- Drive wheel for the track of a small robot; 4,000 a year.
- Datum: the track's middle plane on the axle, outward positive.
- Track: links of 8 mm pitch. Each pin line ends in two 4.6 mm round stubs, from 15.3 to 21 mm either side of the middle; the wheel drives these. The web between them is 30.6 mm wide. Guide horns, 26 mm over their outer faces, reach 4.7 mm inward from the pin line.
- The idler at the far end carries the pins on a 51.1 mm circle; both runs must be parallel.
- Coupling: a hexagon 10 mm across flats that ends at 0 and comes from inside, with an M4 thread in its end. The screw goes in from outside.
- Stall torque 0.3 N m, both ways.
- Room: floor 28.8 mm below the axle, chassis at −26.5 mm, nothing beyond +30 mm.

Parallel runs need the idler's pin circle, and 8 / sin(180°/20) = 51.1 mm, so the wheel has 20 teeth. At stall the track pulls 0.3 / 0.0256 = 11.7 N, shared by several stubs. ABS carries that, and 4,000 a year pays for a mould.

Two rings of teeth drive the stubs, with 31.4 mm between them at the drum, so the 30.6 mm web has 0.4 mm each side. Seats have a 2.45 mm radius for stubs of 2.3 mm. Each flank is an arc about the next stub, so a link swings in and out freely. Toward the tips the teeth thin by 1.1 mm on their inner side, to steer links in. The tips, at 28 mm radius, stay off the floor.

The waist between the rings is an undercut, formed by two slides. Ten spokes, 1.7 mm wide at their foot, join drum and hub. The hexagonal socket is 8 mm deep with 0.6° of draft, under a 2 mm floor that the screw clamps.

CAD program (FreeCAD, mm):

```python
"""Sprocket."""

import math

import FreeCAD as App
import Part
from FreeCAD import Vector

M4_HOLE = 4.5
PITCH = 8
TEETH = 20
PITCH_R = PITCH / 2 / math.sin(math.pi / TEETH)
LINK_W = 30.6  # between the sprocket's rings
DRAFT = 1
TIP_R, SEAT_R = 28, 2.45
RING_IN, RING_OUT = LINK_W / 2 + 0.4, 18
TOOTH_LEAD = 1.1  # the teeth taper on their inner side, and steer the links in
BAND_R, BAND_H = 22.8, 0.4  # the raised band that carries the rivet heads
DRUM_R, DRUM_BORE = 20.2, 18.4
SPOKES, SPOKE_W, SPOKE_FOOT, SPOKE_BLEND = 10, 1.7, 12, 1.4
HUB_R, HUB_TOP, WELL_R = 11.3, 22, 5.5
WHEEL_FLOOR = 2
RIVET_R = 21.6
HEX_AF, HEX_DEPTH, NAVE_R = 10, 8, 7.2  # the coupling's socket
UP = Vector(0, 0, 1)


def polar(radius, angle, centre=Vector(0, 0, 0)):
    return centre + Vector(radius * math.cos(math.radians(angle)), radius * math.sin(math.radians(angle)), 0)


def lean(height, angle=DRAFT):
    return height * math.tan(math.radians(angle))


def line(start, end):
    return Part.LineSegment(start, end).toShape()


def arc(start, middle, end):
    return Part.Arc(start, middle, end).toShape()


def turned(points):
    """Revolve a closed outline, given as (radius, height), about the Z axis."""
    outline = [Vector(r, 0, z) for r, z in points]
    return Part.Face(Part.makePolygon(outline + outline[:1])).revolve(Vector(0, 0, 0), UP, 360)


def tooth_ring(z):
    """Seats for the links' stubs; each flank is an arc about the next stub, so that a link swings in and out."""
    step, flank = 360 / TEETH, PITCH - SEAT_R
    spread = math.degrees(math.acos((TIP_R**2 + PITCH_R**2 - flank**2) / (2 * TIP_R * PITCH_R)))

    def flank_arc(start, end, centre):
        middle = (start + end) * 0.5 - centre
        return arc(start, centre + middle * (flank / middle.Length), end)

    edges = []
    for k in range(TEETH):
        a = k * step
        stub = polar(PITCH_R, a)
        before, after = polar(SEAT_R, a - 90 - step / 2, stub), polar(SEAT_R, a + 90 + step / 2, stub)
        edges += [
            flank_arc(polar(TIP_R, a - step + spread), before, polar(PITCH_R, a - step)),
            arc(before, polar(PITCH_R - SEAT_R, a), after),
            flank_arc(after, polar(TIP_R, a + step - spread), polar(PITCH_R, a + step)),
            line(polar(TIP_R, a + step - spread), polar(TIP_R, a + spread)),
        ]
    height = RING_OUT - RING_IN
    ring = Part.Face(Part.Wire(edges)).extrude(Vector(0, 0, height))
    ring = ring.cut(Part.makeCylinder(DRUM_R - 0.6, height + 2, Vector(0, 0, -1)))
    return ring.translated(Vector(0, 0, z))


def sprocket_waist(reach):
    """The room between the two rings of teeth, which widens outward and flares beyond the pitch circle."""
    side = [(r, RING_IN + lean(r - DRUM_R) + flare) for r, flare in ((DRUM_R, 0), (PITCH_R, 0), (TIP_R + 0.1, TOOTH_LEAD), (reach, TOOTH_LEAD))]
    return turned([(r, -z) for r, z in side] + side[::-1])


def window(z, grow=0):
    """Outline of the opening between two spokes, with blended corners."""
    outer, inner, blend = DRUM_BORE + 0.1 + grow, HUB_R - 0.1 - grow, SPOKE_BLEND + grow
    offset = SPOKE_W / 2 + SPOKE_BLEND  # from the spoke's middle to the centres of the blends
    a_in = math.degrees(math.asin(offset / (inner + blend)))
    a_out = math.degrees(math.asin(offset / (outer - blend)))
    c_in, c_out = polar(inner + blend, a_in), polar(outer - blend, a_out)
    near = [
        polar(inner, a_in), polar(blend, (a_in - 270) / 2, c_in), polar(blend, -90, c_in),
        polar(blend, -90, c_out), polar(blend, (a_out - 90) / 2, c_out), polar(outer, a_out),
    ]
    far = [polar(p.Length, 360 / SPOKES - math.degrees(math.atan2(p.y, p.x))) for p in near]
    wire = Part.Wire([
        arc(near[0], near[1], near[2]),
        line(near[2], near[3]),
        arc(near[3], near[4], near[5]),
        arc(near[5], polar(outer, 180 / SPOKES), far[5]),
        arc(far[5], far[4], far[3]),
        line(far[3], far[2]),
        arc(far[2], far[1], far[0]),
        arc(far[0], polar(inner, 180 / SPOKES), near[0]),
    ])
    return wire.translated(Vector(0, 0, z))


def hexagon(across_flats, z):
    corners = [polar(across_flats / 2 / math.cos(math.pi / 6), 60 * k) + Vector(0, 0, z) for k in range(6)]
    return Part.makePolygon(corners + corners[:1])


band, bead, roof, skirt = RING_OUT + BAND_H, RING_OUT + 0.8, HUB_TOP - 1.8, HUB_R - 1.8

# spokes
height = HUB_TOP - SPOKE_FOOT
foot = Vector(0, 0, SPOKE_FOOT)
spokes = Part.makeCylinder(DRUM_BORE + 0.7, height, foot).cut(Part.makeCylinder(HUB_R - 0.7, height, foot))
opening = Part.makeLoft([window(SPOKE_FOOT), window(HUB_TOP, lean(height))], True, True)
spokes = spokes.cut([opening.rotated(Vector(0, 0, 0), UP, k * 360 / SPOKES) for k in range(SPOKES)])

# their crown
rim = [Vector(DRUM_R, 0, RING_OUT - 0.6), Vector(DRUM_R, 0, HUB_TOP + 1), Vector(HUB_R - 1, 0, HUB_TOP + 1), Vector(HUB_R - 1, 0, HUB_TOP - 0.4)]
crown = Part.Wire([arc(rim[3], Vector(15, 0, 20.7), rim[0])] + [line(p, q) for p, q in zip(rim, rim[1:])])
spokes = spokes.cut(Part.Face(crown).revolve(Vector(0, 0, 0), UP, 360))

# drum, and hub with the well for its screw
corners = [(NAVE_R + lean(roof + HEX_DEPTH, 0.6), roof), (skirt, roof), (WELL_R - lean(HUB_TOP - WHEEL_FLOOR, 0.6), WHEEL_FLOOR)]
drum = turned([
    (DRUM_BORE + lean(SPOKE_FOOT + RING_OUT, 0.6), -RING_OUT), (DRUM_R, -RING_OUT), (DRUM_R, RING_OUT), (BAND_R, RING_OUT), (BAND_R - 0.1, band), (DRUM_R, band), (DRUM_R - 0.2, bead),
    (DRUM_BORE + lean(bead - SPOKE_FOOT), bead), (DRUM_BORE, SPOKE_FOOT),
])
hub = turned([
    (M4_HOLE / 2, -HEX_DEPTH), (NAVE_R, -HEX_DEPTH), *corners[:2], (skirt + lean(roof - SPOKE_FOOT), SPOKE_FOOT), (HUB_R, SPOKE_FOOT),
    (HUB_R - lean(HUB_TOP - SPOKE_FOOT), HUB_TOP), (WELL_R, HUB_TOP), corners[2], (M4_HOLE / 2, WHEEL_FLOOR),
])
hub = hub.makeFillet(0.6, [
    e for e in hub.Edges
    if len(e.Vertexes) == 1 and any(e.Vertexes[0].Point.distanceToPoint(Vector(r, 0, z)) < 0.01 for r, z in corners)
])

sprocket = drum.multiFuse([hub, spokes] + [tooth_ring(z) for z in (-RING_OUT, RING_IN)]).removeSplitter()
sprocket = sprocket.cut(sprocket_waist(TIP_R + 1))

rivets = [Part.makeCone(0.7, 0.5, 0.5, polar(RIVET_R, (k + 0.5) * 360 / TEETH) + Vector(0, 0, band)) for k in range(TEETH)]
sprocket = sprocket.multiFuse(rivets)

# socket for the coupling
socket = Part.makeLoft([hexagon(HEX_AF + 0.1, 0), hexagon(HEX_AF + 0.1 + 2 * lean(HEX_DEPTH, 0.6), -HEX_DEPTH)], True, True)
sprocket = sprocket.cut(socket).removeSplitter()

result = sprocket
Part.show(result)
```
